- Holds an electronic compass sender of 0.18 kg above the bow of a small submersible.
- Datum: the foot's centre, on top of a steel cone that slopes down 22° toward the bow.
- The sender sits on a level round plate, 80 mm across, welded to the arm's upper end. The plate has a 10 mm hole in its middle. That plate must be at least 250 mm above the datum.
- The forward lifting eye is 167 mm behind the datum. Plate and sender must stay at least 320 mm ahead of the eye, clear of the lifting tackle.
- A lamp bracket of 9.5 mm plate stands on the cone's centreline, from 30 to 100 mm ahead of the datum. Its top is level, 22 mm above the datum, and its upper corners are rounded to 18 mm.
- People in a dinghy will grab it: allow 500 N at the top, in any direction.
- Seawater to 365 m. The sender is calibrated in place, so a constant magnetic error is acceptable.
- One a year.

An upright post would leave the plate's edge only 127 mm ahead of the lifting eye. I lean the arm 40° forward. At 365 mm long it brings the plate's centre 280 mm up and 235 mm ahead, and the plate's edge is then about 360 mm from the eye. Low down, the leaning tube passes the lamp bracket's rounded corner with only 0.6 mm to spare, too little for fit-up and paint. That corner must be ground back by 5 mm before the arm is welded on.

The grab decides the section: 500 N x 365 mm = 183 N m. Tube of 31.75 x 3.18 mm has a section modulus of 1,855 mm³, so the foot sees 98 MPa, against 235 for mild steel. That steel welds straight to the cone and is painted against rust. Paint does not reach the bore, and sea that came in by the plate's hole could not drain. So the hole vents the tube while the plate is welded on, and must then be welded shut and ground flush. Closed, the tube bears the 3.7 MPa at 365 m with about 18 MPa in its wall. Its magnetic effect is constant and is calibrated out.

The only work is two saw cuts. The lower end is cut at 18° from square to lie on the sloping cone, and the upper at 40° so that the plate sits level. There are no bends or drilled holes.

The model, in FreeCAD:

```python
"""Bow arm, drawn upright: z runs along the tube from the foot's centre. As fitted, it leans 40 degrees toward +x, the bow's side."""

import FreeCAD as App
import Part
from FreeCAD import Vector

BOW_ANGLE = 22
ARM_D = 31.75
ARM_WALL = 3.175
ARM_L = 365
ARM_RAKE = 40


def drum(d, z0, z1):
    return Part.makeCylinder(d / 2, z1 - z0, Vector(0, 0, z0))


def beyond(place):
    box = Part.makeBox(2000, 2000, 1000, Vector(-1000, -1000, 0))
    return box.transformed(place.toMatrix())


d = ARM_D
wall = ARM_WALL
length = ARM_L
start = ARM_RAKE - BOW_ANGLE
end = ARM_RAKE

bar = drum(d, -d, length + d)
bar = bar.cut(drum(d - 2 * wall, -d, length + d))
bar = bar.cut(beyond(App.Placement(Vector(0, 0, 0), App.Rotation(Vector(0, 1, 0), 180 - start))))
bar = bar.cut(beyond(App.Placement(Vector(0, 0, length), App.Rotation(Vector(0, 1, 0), -end))))

result = bar
Part.show(result)
```
